A toy drone's rotor is driven through one gear stage, and this is its large wheel, turning at 7,250 rpm with up to 7.3 mN·m. It meshes at 8.55 mm centres with a nylon pinion of 9 teeth, module 0.3, 20° pressure angle and profile shift +0.3, for a ratio of 5.33, and is pressed on the knurled end of a steel shaft, 1.7 mm across and 4.1 mm long, which ends in a shoulder at the top. Counting up from the shaft's lower end, the pinion covers 1.0 to 4.5 mm and the motor's nose hangs over the wheel at 4.9 mm, as does the shelf that the motor stops on, at 4.3 mm over the inner edge of the rim; in assembly the pinion comes down from above with the wheel already in place. The gear room is closed but not sealed, and 400,000 wheels are needed each year.

Ratio and centres fix 48 teeth with a shift of −0.3, which matches the pinion's. I choose acetal because it runs well against nylon with little grease, and mould it with all teeth in one half of the tool, so no parting line crosses them.

The peak tooth force is 7.3 / 7.2 = 1.0 N. On a face 2.4 mm wide that bends the teeth with only about 5 MPa, even after the chamfer on their ends. So strength does not ask for more width, and the top stays 1.0 mm below the motor's nose and 0.4 mm below the motor's shelf.

That chamfer, 0.45 mm on the upper ends, lets the descending pinion find its gaps.

The body is a 1 mm rim, a 1 mm web with six 2.6 mm holes, and a hub. Even thickness helps the wheel to stay round in cooling, and the holes save weight. The hub uses the full 4.1 mm of knurl, with a bore 0.09 mm under the shaft and 1.1 mm of wall round it to hold the press.

The part in FreeCAD (millimetres):

```python
"""Gear. z points up, and the shaft's lower end lies at z = 10.8."""

import FreeCAD as App
import Part
from FreeCAD import Vector
import math

WALL = 1.0
GEAR_HOLE_R, GEAR_HOLE_D = 4, 2.6
MODULE = 0.3
GEAR_TEETH = 48
SHIFT = 0.3
BACKLASH = 0.09
DEDENDUM = 1.35  # with the backlash, it lets the centres stray by 0.1
GEAR_Z = (12.3, 14.7)
GEAR_HUB_Z = (10.8, 14.9)
TOOTH_LEAD = 0.45  # chamfer on the ends of the teeth that meet first as the motor goes in
KNURL_D = 1.7
KNURL_PRESS = 0.09


def polar(r, angle):
    return Vector(r * math.cos(math.radians(angle)), r * math.sin(math.radians(angle)), 0)


def disc(d, z0, z1, x=0, y=0):
    return Part.makeCylinder(d / 2, z1 - z0, Vector(x, y, z0))


def lead_in(d, mouth, way, size=0.3):
    """Chamfers the mouth of a bore that runs from there along way * z."""
    return Part.makeCone(d / 2 + size, d / 2 - size, 2 * size, Vector(0, 0, mouth), Vector(0, 0, way))


def turned(points):
    """The profile (radius, z) revolved about z."""
    corners = [Vector(r, 0, z) for r, z in points]
    face = Part.Face(Part.makePolygon(corners + corners[:1]))
    return face.revolve(Vector(0, 0, 0), Vector(0, 0, 1), 360)


def gear_plan(teeth, shift, backlash):
    """Involute teeth, 20 degrees, with one tooth on +x."""
    pitch, pressure = MODULE * teeth / 2, math.radians(20)
    base, tip, root = pitch * math.cos(pressure), pitch + MODULE * (1 + shift), pitch - MODULE * (DEDENDUM - shift)

    def involute(r):
        a = math.acos(min(base / r, 1))
        return math.tan(a) - a

    def half(r):
        thickness = MODULE * (math.pi / 2 + 2 * shift * math.tan(pressure)) - backlash
        return math.degrees(thickness / (2 * pitch) + involute(pitch) - involute(r))

    start, step, edges = max(base, root), 360 / teeth, []
    middle = (start + tip) / 2
    for k in range(teeth):
        def at(r, side):
            return polar(r, k * step + side * half(r))

        if start > root:
            edges.append(Part.LineSegment(at(root, -1), at(start, -1)).toShape())
        edges.append(Part.Arc(at(start, -1), at(middle, -1), at(tip, -1)).toShape())
        edges.append(Part.Arc(at(tip, -1), at(tip, 0), at(tip, 1)).toShape())
        edges.append(Part.Arc(at(tip, 1), at(middle, 1), at(start, 1)).toShape())
        if start > root:
            edges.append(Part.LineSegment(at(start, 1), at(root, 1)).toShape())
        edges.append(Part.Arc(at(root, 1), polar(root, (k + 0.5) * step), polar(root, (k + 1) * step - half(root))).toShape())
    return Part.Face(Part.Wire(edges))


def tooth_lead(teeth, shift, end, way):
    """Chamfers the ends of teeth that run from there along way * z."""
    root, tip = (MODULE * (teeth / 2 + shift + height) for height in (0.1 - DEDENDUM, 1.2))
    return turned([(root, end), (tip, end), (tip, end + way * TOOTH_LEAD)])


def make_gear():
    """Rim, pierced web and hub."""
    rim, hub, web = MODULE * (GEAR_TEETH - 2 * (DEDENDUM + SHIFT)) - 2 * WALL, KNURL_D + 2.2, 1
    middle = sum(GEAR_Z) / 2
    plan = gear_plan(GEAR_TEETH, -SHIFT, BACKLASH)
    plan.Placement = App.Placement(Vector(0, 0, GEAR_Z[0]), App.Rotation(Vector(0, 0, 1), 180 / GEAR_TEETH))
    part = plan.extrude(Vector(0, 0, GEAR_Z[1] - GEAR_Z[0]))
    part = part.cut(tooth_lead(GEAR_TEETH, -SHIFT, GEAR_Z[1], -1))
    part = part.cut(disc(rim, GEAR_Z[0], middle - web / 2))
    part = part.cut(disc(rim, middle + web / 2, GEAR_Z[1]))
    for k in range(6):
        hole = polar(GEAR_HOLE_R, 30 + 60 * k)
        part = part.cut(disc(GEAR_HOLE_D, *GEAR_Z, hole.x, hole.y))
    part = part.fuse(disc(hub, *GEAR_HUB_Z)).removeSplitter()
    part = part.cut(disc(KNURL_D - KNURL_PRESS, *GEAR_HUB_Z))
    return part.cut(lead_in(KNURL_D - KNURL_PRESS, GEAR_HUB_Z[1], -1, 0.08))


result = make_gear()
Part.show(result)
```
